Where a powered glove has no inner lining, on the back of the hand, small hard plates would touch the skin. Each needs a cushion.

- The plate measures 12 mm across the digit and 7 mm along it, with R3 corners. It stands 0.6 mm proud of the cloth's underside.
- The cushion covers the plate fully and must hold on plate and cloth without sewing, since needles can't reach there.
- As a curled finger starts to open, the plate can press toward the skin with up to 10 N for a moment.
- Keep to 5.5 mm ahead of the plate's middle, where a seam may run.
- Skin contact, with sweat.
- 8,400 a year, for a cheap product.

Self-adhesive foam with a knit face does the whole job in one layer. The knit lies on the skin, and the glue holds on plate and cloth.

I take 3 mm of thickness. The plate's 0.6 mm sinks into it, which leaves 2.4 mm of cushion over the plate.

The pad is 13 x 10 mm. It laps the plate by 1.5 mm at each end, where it grips the cloth, and by 0.5 mm at the sides. Its front edge lies 5 mm from the middle and so clears the seam. Corners of R4 run round the plate's R3 and are less likely to peel than square ones.

Under the plate's 76 mm², 10 N puts 0.13 MPa on the foam. It lasts only a moment, but whether the foam bottoms out must be tried on a hand.

A steel-rule die cuts the pads from strip, so the tool costs little.

The part in CadQuery (millimetres):

```python
"""Plate pad."""

import cadquery as cq

PLATE_ENDS = (-3.5, 3.5)
PAD_W, PAD_T, PAD_LAP = 13, 3, 1.5              # the foam between plate and skin, and its lap past the plate's ends
PAD_CORNER = 4


def pad_ends(plate_ends):
    return plate_ends[0] - PAD_LAP, plate_ends[1] + PAD_LAP


ends = pad_ends(PLATE_ENDS)

result = (
    cq.Workplane("XY")
    .center(0, (ends[0] + ends[1]) / 2)
    .rect(PAD_W, ends[1] - ends[0])
    .extrude(-PAD_T)
    .edges("|Z")
    .fillet(PAD_CORNER)
)
```
